- At a robot's tool end, the signal lines and the air line finish inside a tube. This part closes the tube and holds their two connectors.
- Datum: a shoulder in the tube; z runs toward the tool.
- Tube: aluminium, Ø17 bore in front of the shoulder, Ø16 behind it. The tool's face is at z = 31.
- Signal socket: Ø10 body, 10 mm long, on an M9 × 0.5 neck 8 mm long. The wires are soldered behind the neck, which must show there.
- Air connector: Ø4 shank, with a Ø5 collar in front; up to 10 bar in its hose.
- Load: 100 N if the tool's cable is snagged.
- Oil mist and dust must not get past.
- It goes in from the tool's side with the harness, and must come out again when the harness is changed.
- 400 a year.

Space decides the layout. The socket's body and the air collar take 10 + 5 = 15 mm of the 17 mm bore. I set the socket 3 mm to one side of the centre and the air hole 5.2 mm to the other. That leaves 0.5 mm beside the socket, 0.7 mm between the two and 0.8 mm beside the collar.

The disc is Ø16.94, so 0.06 mm is left for a medium-strength retaining compound, which seals and can be broken for a harness change. Its rear rests on the tube's shoulder.

It is 6 mm thick. The M9 thread then engages over its full depth and the neck still stands out 2 mm behind. The bond has π × 16.94 × 6 = 319 mm², so a 100 N pull shears it with only 0.3 MPa.

With a plain front, the disc can't be pulled out for a harness change. At some 6 MPa the bond takes 319 × 6 = 1.9 kN to break, and 25 mm below the tool's face a puller has nothing else to hold. So the front has two M3 threads at x = -2.5, y = ±5.5 mm (the socket is at x = 3), 3 mm deep and drilled 4.5 mm, so that they stay blind. Their screws pass the socket's body with 1.3 mm to spare. Each thread bears 0.95 kN, which shears it with 950 / (0.8 × π × 3 × 3) = 42 MPa; 6061-T6 stands some 200 MPa. The puller must stand on the tube's front end, so that it doesn't draw the tube out too.

It is turned and parted off from 6061 bar, drilled and tapped, and black anodised. The air shank is bonded into a Ø4.1 hole. The socket's neck is screwed in with thread sealant, as a dry thread would let oil mist past.

The part in CadQuery (millimetres):

```python
"""Tool block. Its front is at z = 0; its rear, which rests on the tube's shoulder, is at z = -6."""

import cadquery as cq

PITCH = {2.5: 0.45, 3: 0.5, 4: 0.7, 5: 0.8, 6: 1, 8: 1.25, 9: 0.5, 10: 1.5}  # ISO 261; M9 is the tool socket's fine thread
TAP_DRILL = {2.5: 2.05, 3: 2.5, 4: 3.3, 5: 4.2, 6: 5, 8: 6.8, 9: 8.5, 10: 8.5}

BOND_GAP = 0.1
TUBE_MOUTH = 17
TUBE_BOND = 0.06
BLOCK_THICK = 6
TOOL_SOCKET_AT = (3, 0)
TOOL_SOCKET_M = 9
NIPPLE_AT = (-5.2, 0)
NIPPLE_D = 4
BLOCK_PULLER_AT = [(-2.5, 5.5), (-2.5, -5.5)]  # the bond takes 1.9 kN to break when the harness is changed
BLOCK_PULLER_M, BLOCK_PULLER_DEPTH = 3, 3  # blind, so that no oil mist gets past

# The drill goes on past a blind thread
drilled = BLOCK_PULLER_DEPTH + 3 * PITCH[BLOCK_PULLER_M]

r = (TUBE_MOUTH - TUBE_BOND) / 2
plate = (
    cq.Workplane("XY")
    .circle(r)
    .extrude(-BLOCK_THICK)
    .faces("<Z")
    .edges()
    .chamfer(0.2)
    # socket
    .faces(">Z")
    .workplane(origin=(0, 0, 0))
    .pushPoints([TOOL_SOCKET_AT])
    .hole(TOOL_SOCKET_M)
    # nipple
    .faces(">Z")
    .workplane(origin=(0, 0, 0))
    .pushPoints([NIPPLE_AT])
    .hole(NIPPLE_D + BOND_GAP)
    # puller screws
    .faces(">Z")
    .workplane(origin=(0, 0, 0))
    .pushPoints(BLOCK_PULLER_AT)
    .cboreHole(TAP_DRILL[BLOCK_PULLER_M], BLOCK_PULLER_M, BLOCK_PULLER_DEPTH, drilled)
)

result = plate
```
